Each heel wheel of a toy robot turns on a pin held at one end only, in an ABS cheek. Two per toy make 200,000 a year.

Distances run outward from the cheek's face.
- Cheek: hole 2.48 mm across, 5.3 mm deep, closed at the bottom.
- Wheel: acetal, bore 2.7 mm, from 0.2 to 7.0 mm; then a recess 4.8 mm across that opens at 8.7 mm. Nothing may stand out of that recess.
- The wheel must turn freely with a few tenths of end play, and must not come off.
- A hand pressing on the toy puts up to 50 N on the wheel, 3.95 mm out.
- Indoor use, with damp floors now and then. It is fitted by hand with a small press, without glue.

The load is a cantilever: 50 N × 3.95 mm is about 200 N mm at the cheek. On a 2.5 mm pin that gives 130 MPa, which mild steel carries.

The shank is 12.5 mm long under the head and stops on the floor of its hole. This sets the head 7.2 mm out without a gauge and leaves the wheel 0.4 mm of end play in all. The head is 4.4 mm across and 1 mm high. It covers the 2.7 mm bore and ends 0.5 mm inside the recess.

A headed pin at 200,000 a year is cold-headed from wire, with no chips and no second piece to retain the wheel. Tip and head have 0.3 mm chamfers. A fine knurl, rolled on near the tip and not drawn, keys the press fit, and nickel keeps off rust.

The model, in FreeCAD:

```python
"""Heel pin, along z, which runs outward; the cheek's face lies at z = 24.3."""

import FreeCAD as App
import Part
from FreeCAD import Vector

PIN_PLAY = 0.2
HEEL_X = dict(pin=19, head=31.3)
PIN_D, PIN_HEAD = 2.5, (4.4, 1)
SHAFT_CHAMFER = 0.3


def shaft_outline(steps):
    """The outline (z, radius) of a shaft of steps (diameter, from z, to z), with its ends chamfered."""
    (low, r0), *middle, (high, r1) = [(z, d / 2) for d, *ends in steps for z in ends]
    return [(low, 0), (low, r0 - SHAFT_CHAMFER), (low + SHAFT_CHAMFER, r0), *middle, (high - SHAFT_CHAMFER, r1), (high, r1 - SHAFT_CHAMFER), (high, 0)]


HEEL_HEAD_X = HEEL_X["head"] + PIN_PLAY
HEEL_STEPS = [(PIN_D, HEEL_X["pin"], HEEL_HEAD_X), (PIN_HEAD[0], HEEL_HEAD_X, HEEL_HEAD_X + PIN_HEAD[1])]

points = [Vector(r, 0, z) for z, r in shaft_outline(HEEL_STEPS)]
profile = Part.Face(Part.makePolygon(points + points[:1]))
rod = profile.revolve(Vector(0, 0, 0), Vector(0, 0, 1), 360)

result = rod
Part.show(result)
```
